We need the ring that frames the camera window on a small toy quadcopter and holds it to the body. 200,000 a year. It should catch the eye, so that the pilot sees which way the nose points.

Datum: the body's flat nose seat, z forward, y = 0 at the joint between upper and lower shell. The seat is 21.8 mm across. Behind it, on each side, both shells have lugs from x = 6.6 outward. They are 1.1 mm thick at y = 0 and thicken at 10 degrees away from it. A notch 4.2 mm wide, centred on y = 0, runs through them out to x = 9.6. The ring is laid into the lower shell before the upper one closes.

The window has a rear flange 17.8 mm across with flats 16.4 apart, from z = 0 to 1. Its face is 16.2 across and domes to z = 2.2. It must sit upright, and be shielded when the nose hits furniture.

The ring must hold a window and lock into two shells without screws, so I mould it in ABS and lacquer it red.

The bore is 16.4 mm, 0.1 clear of the window all round. A seat 1 mm deep in the back takes the flange, and its two flats, 16.6 apart, keep the camera from turning. They don't tell top from bottom, and the ring too fits the shells either way up, so whoever lays it in must see that the camera's ribbon leaves at the top. The lip in front of the flange stops the window from being pushed out forward. The ring stands 3.3 mm proud, 1.1 more than the dome, so anything flat meets the rim first.

Two tabs 1.2 mm thick reach back through the notches. Their necks are 4 mm wide and their ears 7, so the ears hook behind the lugs of both shells. The hooking faces slope at the lugs' 10 degrees with 0.15 mm of play. Once the upper shell is on, the ring cannot leave. The tool needs two slides to form these hooks; the rest parts at the ring's root.

The model, in build123d:

```python
"""Nose ring."""

import math
from functools import cache
from build123d import *

PLAY = 0.1  # on each side of a moulded slip fit
NOSE_R = 10.9
RING_L, RING_RIM_R, RING_MOUTH_R, FACE_R, FACE_Z = 3.3, 9.7, 9.1, 8.1, 2
FACE_FLANGE_R, FACE_FLANGE_T = 8.9, 1
TAB_X = 8.3
TAB_T = 1.2
TAB_W = 4
EAR_W = 7
LUG_T = 1.1
LUG_LEAN = 10


@cache
def make_nose_ring():
    lean = math.tan(math.radians(LUG_LEAN))
    neck, ear, behind = TAB_W / 2, EAR_W / 2, -LUG_T - 1.5 * PLAY
    hook = [(neck, 0.5), (neck, behind - neck * lean), (ear, behind - ear * lean), (ear, behind - ear * lean - TAB_T)]
    with BuildPart() as ring:
        with BuildSketch(Plane.XZ) as section:
            Polygon((FACE_R + PLAY, 0), (NOSE_R, 0), (NOSE_R, 0.3), (RING_RIM_R, RING_L), (RING_MOUTH_R, RING_L), (FACE_R + PLAY, FACE_Z - 0.1), align=None)
            fillet(section.vertices().group_by(Axis.Y)[-1], 0.3)
        revolve(axis=Axis.Z)
        with BuildSketch():  # seat of the lens face, with room for its gate's scar; two flats clock it
            Circle(FACE_FLANGE_R + 0.2)
            Rectangle(2 * TAB_X, 2 * NOSE_R, mode=Mode.INTERSECT)
        extrude(amount=FACE_FLANGE_T, mode=Mode.SUBTRACT)
        with BuildSketch(Plane.YZ.offset(TAB_X), Plane.YZ.offset(-TAB_X - TAB_T)):
            Polygon(*hook[::-1], *[(-y, z) for y, z in hook], align=None)
        extrude(amount=TAB_T)
    return ring.part


result = make_nose_ring()
```
